- Clamps together the stacked plastic shells and cover of a 36 mm wide rail breaker, which is never reopened.
- Datum: the middle of the breaker's width. The seats lie 16.9 mm to either side, at the bottom of round recesses 4 mm across and 1.1 mm deep.
- The holes between them are 2.6 to 2.7 mm at their narrowest. One of the four is in two parts that meet in the middle of the breaker. Each tapers, from 2.6 mm at its far end to over 2.9 mm at the end toward the cover's side, which makes 2.93 mm at the cover's seat.
- Other devices stand flat against both sides, so nothing may protrude. One area of each side is itself 0.25 mm lower.
- The seats are glass-filled polyamide, which must not crack when the joint is closed.
- Load: gas pressure when a 6 kA fault is broken, still to be measured.
- Air from −25 to 40 °C.
- Each breaker takes four: 800,000 a year.

A permanent joint needs no thread, so this is a length of brass tube, sawn off and rolled over at both ends in the closed case.

- The tube is 2.5 mm outside with a 0.25 mm wall. Its section is π x 2.25 x 0.25 = 1.8 mm², against 4.9 mm² for a solid rivet of that size. Much less force forms the head, which spares the plastic seat.
- The heads are 3.2 mm across. On a 2.7 mm hole that leaves a bearing ring 0.25 mm wide.
- On the 2.93 mm end of the tapered hole the ring is only 0.13 mm wide, and one side of the head misses the seat if the tube sits off centre. So the cover's designer is asked to turn the taper of the cover's part of that hole round: 2.6 mm at the seat, widening inward to 2.92 mm. The plain 2.7 mm hole under the cover's other three seats is left out here. The ring is then 0.3 mm wide, and still 0.25 mm at its narrowest if the tube sits off centre.
- Rolling stretches the rim by up to 3.2 / 2.25, or 42%, in the middle of the wall, and by up to 3.2 / 2.0, or 60%, at the bore's edge. Annealed C260 stretches by about 60%, half-hard by only about 25%. So the tube is annealed, and the first heads are to be looked over for splits. Annealed, it yields at about 100 MPa, or 180 N a rivet, which is to be set against the gas pressure once that is measured.
- Each head is 0.4 mm thick in a 1.1 mm recess. It stays 0.7 mm below the side, or 0.45 mm where the side is lower.
- Between the heads it grips 33.8 mm.

The part in build123d (millimetres):

```python
"""Rivet."""

import math
from build123d import *

WIDTH = 36
RIVET_D = 2.5
RIVET_WALL = 0.25  # annealed C260, as rolling stretches the rim by up to 60%
RIVET_HEAD = 3.2
SINK = 1.1


def line(corners, close=False):
    """Straight lines through the corners; a third number rounds its corner."""
    points = [c if isinstance(c, Vector) else Vector(*c[:2]) for c in corners]
    radii = [c[2] if isinstance(c, tuple) and len(c) > 2 else 0 for c in corners]
    return rounded(points, radii, close)


def rounded(points, radii, close=False):
    stops = []
    for before, here, after, radius in zip([points[-1], *points], points, [*points[1:], points[0]], radii):
        back, on = (before - here).normalized(), (after - here).normalized()
        half = math.radians(back.get_angle(on)) / 2
        reach = radius and radius / math.tan(half)
        crown = radius and here + (back + on).normalized() * (radius / math.sin(half) - radius)
        stops.append((here + back * reach, crown, here + on * reach))
    edges = []
    for (start, crown, end), following in zip(stops, stops[1:] + stops[:close]):
        if crown:
            edges.append(Edge.make_three_point_arc(start, crown, end))
        edges.append(Edge.make_line(end, following[0]))
    return Wire(edges)


def profile(corners):
    face = Face(line(corners, close=True))
    return face if face.normal_at().Z > 0 else -face


def turning(section):
    """A round piece about z, from its half section in (radius, z)."""
    return Solid.revolve(Plane.XZ * profile(section), 360, Axis.Z)


r, bore, grip = RIVET_D / 2, RIVET_D / 2 - RIVET_WALL, WIDTH / 2 - SINK
head = [(r, grip), (RIVET_HEAD / 2, grip), (RIVET_HEAD / 2, grip + 0.4, 0.2), (bore, grip + 0.4, 0.3)]
with BuildPart() as rivet:
    add(turning(head + [(c[0], -c[1], *c[2:]) for c in head[::-1]]))

result = rivet.part
```
